Inside a battery bay, this part joins two neighbouring AA cells in series at the rear wall. Datum: the wall's face, midway between the cells, at the height of their axes; seen from the cells, in mm.

- Left cell, 7.4 from the datum: its plus cap, Ø5.1, stands 1.2 off the wall.
- Right cell, 7.4 from the datum: carries a coil spring, inside Ø4, that presses on the cell's minus end with about 5 N.
- Slides upward into grooves 0.6 wide, as far as stops 5 above the datum. The open space between the ribs is 26.8 wide at the roof.
- The bay's roof is 7.7 above the datum and 1.6 thick, with a slot 3.6 × 1.1 against the wall; the slot's upper edges are chamfered 0.4 to make room for a fold.
- Must stay put when the cells are changed, with no screws or glue.
- Up to 0.8 A.
- Must not corrode indoors.
- 50,000 a year.

One strip does both jobs. It is 26.4 mm wide, 10 mm high and 0.4 mm thick, so it slides freely in the 0.6 mm grooves. Brass C260 draws and folds without cracking and carries 0.8 A with ease. Nickel plating keeps the contact faces clean.

On the left a dimple stands 0.8 mm proud. With the strip's own 0.4 mm it meets the plus cap at 1.2 mm, and its 3.6 mm flat stays within the cap. On the right a drawn collar, 4.04 mm across and 0.8 mm high, fits tightly inside the spring. Its rim is then flared over the end coil, so spring and strip go in as one.

A 3 mm tab passes up through the slot in the roof and is folded back 2 mm over the wall. That locks the strip against pulling out when cells are changed. Blank, dimple, collar and corners all come from one stamping tool, and the last fold is made by hand in the bay.

CAD program (FreeCAD, mm):

```python
"""Rear bridge contact."""

import FreeCAD as App
import Part
from FreeCAD import Vector

WALL = 1.6
CELL_PITCH = 14.8
CELL_Z = 11.2
CRADLE_D = 14.6
CONTACT_T, CONTACT_W, CONTACT_H = 0.4, 11.6, 10
DIMPLE_D, DIMPLE_H, COLLAR_H = 3.6, 0.8, 0.8
TAB_W = 3
TAB_L = 2
SPRING_D = 5
SPRING_WIRE = 0.5
COLLAR_D = SPRING_D - 2 * SPRING_WIRE + 0.04
BAY_ROOF = CELL_Z + CRADLE_D / 2 + 0.4
FOLD_Y = BAY_ROOF + WALL - CELL_Z - CONTACT_T  # where a tab's bend starts, above the cells' axis

width = CONTACT_W + CELL_PITCH
half, top, t = width / 2, CONTACT_H / 2, CONTACT_T

# Plate with rounded corners
contact = Part.makeBox(width, CONTACT_H, t, Vector(-half, -top, 0))
corners = [e for e in contact.Edges if e.BoundBox.ZLength > t / 2]
contact = contact.makeFillet(0.5, corners)

# Tab up to its bend, rounded into the plate
tab = Part.makeBox(TAB_W, FOLD_Y - top, t, Vector(-TAB_W / 2, top, 0))
contact = contact.fuse(tab).removeSplitter()
roots = [
    e for e in contact.Edges
    if e.BoundBox.ZLength > t / 2
    and abs(abs(e.CenterOfMass.x) - TAB_W / 2) < 0.001
    and abs(e.CenterOfMass.y - top) < 0.001
]
contact = contact.makeFillet(0.4, roots)

# Bend and folded tip
tab_end = max(contact.Faces, key=lambda f: f.CenterOfMass.y)
bend = tab_end.revolve(Vector(0, FOLD_Y, -t), Vector(-1, 0, 0), 90)
tip = Part.makeBox(TAB_W, t, TAB_L - t, Vector(-TAB_W / 2, FOLD_Y + t, -TAB_L))
tip_corners = [
    e for e in tip.Edges
    if e.BoundBox.YLength > t / 2 and e.CenterOfMass.z < -TAB_L + 0.001
]
tip = tip.makeFillet(1, tip_corners)
contact = contact.multiFuse([bend, tip]).removeSplitter()

# Dimples meet the cells' plus caps
x = -CELL_PITCH / 2
r = DIMPLE_D / 2
contact = contact.fuse(Part.makeCone(r + DIMPLE_H, r, DIMPLE_H, Vector(x, 0, t)))
contact = contact.cut(Part.makeCone(r + DIMPLE_H, r, DIMPLE_H, Vector(x, 0, 0)))

# Collars carry the springs for their minus ends
x = CELL_PITCH / 2
contact = contact.fuse(Part.makeCylinder(COLLAR_D / 2, COLLAR_H, Vector(x, 0, t)))
contact = contact.cut(Part.makeCylinder((COLLAR_D - t) / 2, t + COLLAR_H, Vector(x, 0, 0)))

result = contact.removeSplitter()
Part.show(result)
```
